The lower half of a toy's gearbox also has to carry one end of the toy on a swivelling wheel turret. Datum: spindle axis, x toward the motor, joint with the upper half at z = 0, mm.

- Shafts, 2 mm steel: the spindle at x 0 runs on downward into the turret; gear pins at x 11.5 and 23 end at z −8.5. The lowest gear face is at z −6.2, the largest gear 18.7 across.
- Motor: front face at x 35.5, can 20.1 across, 15.1 over level flats, 25 long.
- Turret: a neck 5.8 across that stands 2.6 above a steel washer, 6 × 12 × 0.5, whose top face is at z −11. Its wheels run 5.95 to either side of the axis.
- Base: posts at (−8, 21), (14, −17.6), (38, 15.5) and (52, −15.5), tops at z −2.4, with 2.1 pilot holes.

Loads: 45 N upward through the washer when a child leans on the toy; 84 mN m at the spindle when the motor stalls. We build 100,000 a year.

Steel shafts have to run here for the toy's life without bushes, so I take acetal and let moulded holes of 2.12 mm be the bearings. The two gear pins stand in blind bores 2.2 mm deep, cored in one half of the tool, which holds their centres.

Under the spindle a foot reaches down to z = −11. Its 6 mm socket guides the turret's neck, and a separate bore above it guides the spindle, so the weight on the turret does not rub on the turning shaft. The foot's ring is 8.7 mm across. On about 25 mm², 45 N is 1.8 MPa. The ring stays inside the wheels' track, so the turret cannot rest on one tyre alone.

Four ears, 2.4 mm thick, sit on the base's posts and take the stall torque. Screws through both halves close the box and hold it down at once. The motor lies in a flat-sided cradle and cannot turn.

CAD program (CadQuery, mm):

```python
"""Gearbox case."""

from math import atan2, degrees, hypot
import cadquery as cq

THIN = 1.4  # inner housings
DRAFT = 1
RIB_DRAFT = 0.6
PLAY = 0.2  # between mouldings that slip into each other
LEAD_IN = 0.3
CLEAR_D = 2.9
LUG_D, LUG_LOW, DOWEL_D, DOWEL_H = 7, 2.4, 4.8, 1.2
RUN_D = 2.12
TURRET_NECK_D = 5.8
TURRET_NECK_H = 2.6
THRUST_R = 4.4
MODULE = 0.5
PINION = 10
SPUR = 36
CENTRES = MODULE * (PINION + SPUR) / 2
SPUR_Z = (-6.2, -3.8, -1.6)  # faces of the two spur stages, from the gearbox's joint
MOTOR_D = 20.1
MOTOR_FLATS = 15.1
MOTOR_L = 25
MOTOR_BOSS_D = 6.1
MOTOR_TAB_Y = 6.6
CRADLE_HALF, CRADLE_H = MOTOR_D / 2 + 0.15, MOTOR_FLATS / 2 + 0.05
GEARBOX_MOTOR_X = 35.5
SEAT, GEARBOX_FOOT = -8.6, -11
GEARBOX_LUGS = ((-8, 21), (14, -17.6), (38, 15.5), (52, -15.5))
GEAR_PINS = ((CENTRES, 0), (2 * CENTRES, 0))


def block(x0, x1, y0, y1, z0, z1, draft=DRAFT, r=0):
    plan = cq.Sketch().rect(x1 - x0, y1 - y0)
    if r:
        plan = plan.vertices().fillet(r).reset()
    return (
        cq.Workplane("XY", origin=((x0 + x1) / 2, (y0 + y1) / 2, z0))
        .placeSketch(plan)
        .extrude(z1 - z0, taper=draft)
    )


def slot(a, b, width, z0, z1, draft=DRAFT):
    """Round-ended, between the centres a and b."""
    dx, dy = b[0] - a[0], b[1] - a[1]
    return (
        cq.Workplane("XY", origin=((a[0] + b[0]) / 2, (a[1] + b[1]) / 2, z0))
        .slot2D(hypot(dx, dy) + width, width, degrees(atan2(dy, dx)))
        .extrude(z1 - z0, taper=draft)
    )


def pillars(places, d, z0, z1, draft=DRAFT):
    return (
        cq.Workplane("XY", origin=(0, 0, z0))
        .pushPoints(places)
        .circle(d / 2)
        .extrude(z1 - z0, taper=draft)
    )


def turned(*points, at=(0, 0)):
    """A section (r, z) revolved about an upright axis."""
    return (
        cq.Workplane("XZ")
        .polyline(points)
        .close()
        .revolve(360, (0, 0, 0), (0, 1, 0))
        .translate((at[0], at[1], 0))
    )


def bore(at, d, z0, z1, lead=LEAD_IN):
    """A hole on a straight core pin, with a lead-in at z0."""
    way = 1 if z1 > z0 else -1
    return turned((0, z0), (d / 2 + lead, z0), (d / 2, z0 + way * lead), (d / 2, z1), (0, z1), at=at)


def shaft_bore(z0, z1, d):
    lead = 0.15
    return turned((0, z0), (d / 2 + lead, z0), (d / 2, z0 + lead), (d / 2, z1 - lead), (d / 2 + lead, z1), (0, z1))


x = GEARBOX_MOTOR_X
depth = -CRADLE_H
face = SPUR_Z[0] - PLAY

half = slot((0, 0), (x, 0), 2 * (CRADLE_HALF + THIN - 0.05), 0, depth - THIN).union(
    block(x - THIN, x + MOTOR_L + THIN + 0.1, -CRADLE_HALF - THIN, CRADLE_HALF + THIN, 0, depth - THIN, r=1.5)
)

# Ears for the screws
for at in GEARBOX_LUGS:
    root = (max(at[0], 0), 7 if at[1] > 0 else -7)
    half = half.union(slot(root, at, LUG_D, 0, -LUG_LOW, 2))

# Room of the gears
gears = slot((0, 0), (x, 0), 2 * CRADLE_HALF, 1, depth, RIB_DRAFT).cut(
    block(x - THIN - 0.1, 80, -20, 20, -9, 2, RIB_DRAFT)
)

# Room of a 130 motor whose front face lies at x: can, boss and terminals
can = block(x - 0.08, x + MOTOR_L + 0.15, -CRADLE_HALF, CRADLE_HALF, 1, depth, RIB_DRAFT)
tabs = block(
    x + MOTOR_L - 1, x + MOTOR_L + THIN + 0.6, -MOTOR_TAB_Y - 1.5, MOTOR_TAB_Y + 1.5, 1, -(MOTOR_BOSS_D / 2 + 0.4)
)
boss = cq.Workplane("YZ", origin=(x - 0.8, 0, 0)).circle((MOTOR_BOSS_D + 0.1) / 2).extrude(THIN, both=True)
half = half.cut(gears).cut(can).cut(tabs).cut(boss)

# Screw holes and dowel sockets
half = half.cut(pillars(GEARBOX_LUGS, CLEAR_D, -3, 3, 0))
half = half.cut(pillars(GEARBOX_LUGS, DOWEL_D + PLAY, 0.1, -DOWEL_H - 0.1, 5))

# blind bearings of the shafts
half = half.union(pillars(GEAR_PINS, 4.6, SEAT - 1, face, 0))

# socket of the turret's neck, and over it the spindle's own lower bearing
socket = GEARBOX_FOOT + TURRET_NECK_H + PLAY
half = (
    half.union(pillars([(0, 0)], 2 * THRUST_R, depth - 0.5, GEARBOX_FOOT))
    .union(pillars([(0, 0)], 4.6, depth - 0.5, face, 0))
    .cut(bore((0, 0), TURRET_NECK_D + PLAY, GEARBOX_FOOT, socket))
    .cut(shaft_bore(socket, face, RUN_D))
)

for at in GEAR_PINS:
    half = half.cut(bore(at, RUN_D, face, SEAT, 0.2))

result = half
```
